A patrol robot carries its battery on a flat chassis plate. This part keeps the pack from sliding forward or back, and guides it as one person lowers it in by its handles.

- Datum: the pack's centre, on the plate's top. x runs across the robot, y to the rear.
- Pack: 250 mm in x, 124 mm in y, 180 mm high, 7.4 kg.
- It rests 3 mm above this part's floor on two foam strips, each 32 mm wide, centred at y = ±40.
- Plate threads: M4 at x = ±35 and ±105, y = 0.
- Plate openings: two, 120 mm in x and 42 mm in y, centred at x = 0, y = ±33. This part's floor closes them and carries the foam strips over them.
- A separate strap holds the pack down and sideways; its legs' inner faces are at x = ±126.
- Grommets on the plate reach to y = −68; cables rise in front of y = −82.
- Braking: 2.5 m/s².
- Dry room; 100 a year.

The pack needs two walls and an easy way in. One strip of 1.5 mm galvanised steel, laser-cut and folded four times, gives both without welding or paint.

- The walls stand 126 mm apart inside, 1 mm clear of the pack on each side.
- They rise 30 mm, then lean out by 30° for another 12 mm. These lips catch a pack that comes down several millimetres off.
- Braking pushes with 7.4 × 2.5 = 18.5 N. At the top of the straight wall that makes 18.5 × 28.5 = 527 N mm; over 240 × 1.5² / 6 = 90 mm³ it is 6 MPa at the fold.
- The tray is 240 mm wide, so its ends stay 6 mm inside the strap's legs.
- Four 4.5 mm holes lie on the centre line, between the foam strips. M4 button heads are 2.2 mm high and stay below the pack.

The part in FreeCAD (millimetres):

```python
"""Battery tray. The origin lies 330 in front of the pack's centre and 153 below the plate's top."""

import math
import FreeCAD as App
import Part
from FreeCAD import Vector

PLATE_T = 8
CHASSIS_Z = 145
CHASSIS_TOP = CHASSIS_Z + PLATE_T
BATTERY, BATTERY_Y, BATTERY_PLAY, SHEET_T = (250, 124, 180), 330, 1, 1.5
TRAY_SCREWS = [(x, BATTERY_Y) for x in (-105, -35, 35, 105)]
CLEAR = {3: 3.4, 4: 4.5, 5: 5.5, 6: 6.6, 8: 9}
X, Z = Vector(1, 0, 0), Vector(0, 0, 1)


def tan(degrees):
    return math.tan(math.radians(degrees))


def outline(corners):
    """A polygon; each corner is a point and its radius."""
    points = [q for q, r in corners]
    bends = []
    for before, (q, r), after in zip(points[-1:] + points[:-1], corners, points[1:] + points[:1]):
        a, b = (before - q).normalize(), (after - q).normalize()
        half = a.getAngle(b) / 2
        start, end = q + a * (r / math.tan(half)), q + b * (r / math.tan(half))
        middle = q + (a + b).normalize() * (r / math.sin(half) - r)
        bends.append((r, start, middle, end))
    edges = []
    for (r, start, middle, end), following in zip(bends, bends[1:] + bends[:1]):
        if r:
            edges.append(Part.Arc(start, middle, end).toShape())
        edges.append(Part.LineSegment(end, following[1]).toShape())
    return Part.Face(Part.Wire(edges))


def folded(points, t, r, x):
    """The section of a folded sheet at x, t thick, that lies to the left of the points (y, z); r is the inside radius."""
    p = [Vector(x, y, z) for y, z in points]
    ways = [(b - a).normalize() for a, b in zip(p, p[1:])]
    near, far = [], []
    for q, u, v in zip(p, ways[:1] + ways, ways + ways[-1:]):
        shift, turn = X.cross(u + v) * (t / (1 + u.dot(v))), u.cross(v).x
        radii = (0, 0) if abs(turn) < 1e-6 else (r + t, r) if turn > 0 else (r, r + t)
        near.append((q, radii[0]))
        far.append((q + shift, radii[1]))
    return outline(near + far[::-1])


def make_battery_tray():
    y0, y1 = (BATTERY_Y + s * (BATTERY[1] / 2 + BATTERY_PLAY + SHEET_T) for s in (-1, 1))
    knee, lip = CHASSIS_TOP + 30, 12  # the lips lean out by 30 degrees and lead the pack in
    walls = [(y0 - lip * tan(30), knee + lip), (y0, knee), (y0, CHASSIS_TOP), (y1, CHASSIS_TOP), (y1, knee), (y1 + lip * tan(30), knee + lip)]
    part = folded(walls, SHEET_T, SHEET_T, -120).extrude(X * 240)
    holes = [Part.makeCylinder(CLEAR[4] / 2, SHEET_T, Vector(x, y, CHASSIS_TOP), Z) for x, y in TRAY_SCREWS]
    return part.cut(holes)


result = make_battery_tray()
Part.show(result)
```
